Closes one end of a benchtop robot's base; both ends need one. y runs back from the base's front face, z up from the bench.

- It covers the end from z 20 to the deck's top at z 132, and back to y 566.
- In front it follows the nose panel: from y 33, z 132 down a 40° slope to a nose with its corner at y -21.8, z 86, rounded 8 mm, then back under to y 0, z 58. The pan below has a 4 mm outside bend.
- M4 threads behind it: in the frame at y 110, 270, 430, z 45 and 98; in the nose panel, which hangs on them, at y 28, z 120 and y 2.5, z 65.
- A post is bolted on through it: M6 at y 479 and 541, z 42 and 100. Two 4 mm dowels at y 510, z 42 and 110, locate the post on the frame behind.
- At one end, two 24 mm cable bushes pass at y 495 and 525, z 72.
- Indoors, wiped clean; 600 a year.

The plate is squeezed between post and frame, holds one end of the nose panel and closes the base. A flat laser-cut blank does that without tooling: 4 mm S235, powder coated.

It has no bends or countersinks, so the same blank turned over fits the other end. Both therefore have the two cable openings, although only one end uses them. That costs two cuts and saves a second part.

The dowels must locate the post on the frame, not on this plate, so they pass through 4.5 mm holes with 0.25 mm to spare all round. The post's bolts have 6.6 mm holes, and the 25 mm cable openings leave 0.5 mm round the bushes. The nose is rounded 8 mm like the panel, and the two lower corners 4 mm like the pan's bend, so no sharp corner stands out.

The model, in OpenSCAD:

```openscad
// Side plate.

$fn = 96;

CLEAR_4 = 4.5;  // ISO 273, medium
CLEAR_6 = 6.6;
BOTH = [-1, 1];
BASE_D = 566;
FOOT_H = 20;
DECK_Z = 132;
DECK_Y = 33;
SIDE_T = 4;
PAN_T = 2;
CHIN_Z = 58;
NOSE_Z = 86;
NOSE_R = 8;
SLOPE = 40;
NOSE_Y = DECK_Y - (DECK_Z - NOSE_Z) / tan(SLOPE);
NOSE_SCREWS = [[28, 120], [2.5, 65]];
SIDE_SCREWS = [for (y = [110, 270, 430], z = [45, 98]) [y, z]];
POST_Y = 510;
POST_BOLTS = [for (s = BOTH, z = [42, 100]) [POST_Y + s * 31, z]];
POST_DOWELS = [for (z = [42, 110]) [POST_Y, z]];
POST_WAYS = [POST_Y - 15, POST_Y + 15];  // cable ways into the base
WAY_D = 24;
WAY_Z = 72;
eps = 0.01;

function unit(v) = v / norm(v);

// Arc that rounds the convex corner p between its neighbours a and b, counterclockwise
function rounded(a, p, b, r, steps = 24) =
    let (
        u = unit(a - p),
        v = unit(b - p),
        half = acos(u * v) / 2,
        c = p + unit(u + v) * r / sin(half),
        t = p + u * r / tan(half) - c,
        start = atan2(t[1], t[0]),
        sweep = 180 - 2 * half
    )
    [for (i = [0 : steps])
        let (w = start + sweep * i / steps)
        c + r * [cos(w), sin(w)]];

module outline() {
    foot_front = [0, FOOT_H];
    foot_back = [BASE_D, FOOT_H];
    deck_back = [BASE_D, DECK_Z];
    deck_front = [DECK_Y, DECK_Z];
    nose = [NOSE_Y, NOSE_Z];
    chin = [0, CHIN_Z];

    polygon(concat(
        rounded(chin, foot_front, foot_back, 2 * PAN_T),
        rounded(foot_front, foot_back, deck_back, 2 * PAN_T),
        [deck_back, deck_front],
        rounded(deck_front, nose, chin, NOSE_R),
        [chin]
    ));
}

module holes(d, points) {
    for (p = points)
        translate([p[0], p[1], 0])
            cylinder(d = d, h = SIDE_T + 2 * eps, center = true);
}

module plate() {
    rotate([90, 0, 90])
        difference() {
            linear_extrude(height = SIDE_T, center = true)
                outline();
            holes(CLEAR_4, concat(SIDE_SCREWS, NOSE_SCREWS, POST_DOWELS));
            holes(CLEAR_6, POST_BOLTS);
            holes(WAY_D + 1, [for (y = POST_WAYS) [y, WAY_Z]]);
        }
}

plate();
```
